A safety scanner hangs at a chamfered corner of a driverless vehicle, and needs a roof and a guard that also hold it.

Datum: the middle of the chamfer's face. Sizes run along the face, out from it, and up from the floor.

- Scanner: 54 mm square, 0.4 kg, its top at 292 mm. Its centre is 82 along and 77 out. Two M4 threads in its top are 40 mm apart, on a line at 52° to the face, pointing away from the datum.
- Its sensing window lies between 142 and 189 mm and must stay open.
- Support: a steel foot, 5 mm thick, its underside at 294 mm. It spans 2 to 70 along and reaches 32 out.
- A cover plate, 2 mm thick, lies on the face. Stay clear of it.

Expect spatter, dust and passing trolleys. 24 a year.

One bent tray does both jobs: its top carries the scanner and its skirts guard it. I cut it from 2 mm DC01, which bends cleanly and welds to the steel foot.

The top lies against the foot at 294 mm, so its underside meets the scanner at 292. Two 4.5 mm holes take the M4 screws.

The plan follows the turned scanner: two long sides at about 56° to the face and a 72 mm end across them. The closest skirt clears the scanner's body by about 4 mm. The fourth side faces the vehicle and has no skirt; its edge stops 4 mm off the face. At full length, the shorter of the two long skirts brings a corner to 2.2 mm. That leaves 0.2 mm to the cover plate, which paint and the bends' tolerance use up. So I cut that skirt's end back by 3 mm, which puts its corner at 4.7 mm and leaves a gap of 2.7 mm there.

The skirts are 80 mm deep and end at 214 mm. That covers most of the body and stays 25 mm above the window. Paint follows welding.

The model, in OpenSCAD:

```openscad
/* Scanner hood. From the datum, x runs along the face, y up from the floor and z out from the face. */

$fn = 96;
eps = 0.01;

CLEAR_4 = 4.5;  // clearance hole for M4
HOOD_Z = 294;
HOOD = [[-12.3, 4], [74.7, 4], [138, 98], [78, 138]];
SCANNER_AT = [82, 77];
SCANNER_TURN = 52;
SCANNER_CIRCLE = 40;
SCANNER_SCREWS = 2;

function unit(v) = v / norm(v);

// The closed line through points, moved to its left; by has one distance for each side.
function shifted(points, by) =
    let (count = len(points),
         ways = [for (k = [0 : count - 1]) unit(points[(k + 1) % count] - points[k])])
    [for (k = [0 : count - 1])
        let (i = (k + count - 1) % count, a = ways[i], b = ways[k])
        points[k] + (b * by[i] - a * by[k]) / cross(a, b)];

// Section of a flange of outside height h, with inside bend radius t.
module bent(t, h) {
    step = 360 / $fn;
    polygon([
        [2 * t, -h],
        for (a = [0 : step : 90]) [2 * t * cos(a), 2 * t * sin(a) - 2 * t],
        [-eps, 0],
        [-eps, -t],
        for (a = [90 : -step : 0]) [t * cos(a), t * sin(a) - 2 * t],
        [t, -h]
    ]);
}

// Sheet from z = -t to 0 inside the corners (counterclockwise), each side with a flange
// down of that outside height; short cuts back each flange's far end.
module tray(corners, t, heights, short = [0, 0, 0, 0]) {
    base = shifted(corners, [for (h = heights) h > 0 ? 2 * t : 0]);
    translate([0, 0, -t])
        linear_extrude(t)
            polygon(base);
    for (k = [0 : len(base) - 1])
        if (heights[k] > 0) {
            a = base[k];
            side = base[(k + 1) % len(base)] - a;
            translate([a[0], a[1], 0])
                rotate([90, 0, atan2(side[1], side[0]) - 90])
                    translate([0, 0, 0.5 + short[k] - norm(side)])
                        linear_extrude(norm(side) - short[k] - 1)
                            bent(t, heights[k]);
        }
}

module scanner_hood() {
    translate([0, HOOD_Z, 0])
        rotate([-90, 0, 0])
            difference() {
                // the shorter long skirt stays clear of the cover plate
                tray([for (k = [len(HOOD) - 1 : -1 : 0]) [HOOD[k][0], -HOOD[k][1]]],
                     2, [80, 80, 0, 80], [0, 3, 0, 0]);
                translate([SCANNER_AT[0], -SCANNER_AT[1], -2 - eps])
                    for (k = [0 : SCANNER_SCREWS - 1])
                        rotate(360 * k / SCANNER_SCREWS - SCANNER_TURN)
                            translate([SCANNER_CIRCLE / 2, 0, 0])
                                cylinder(d = CLEAR_4, h = 2 + 2 * eps);
            }
}

scanner_hood();
```
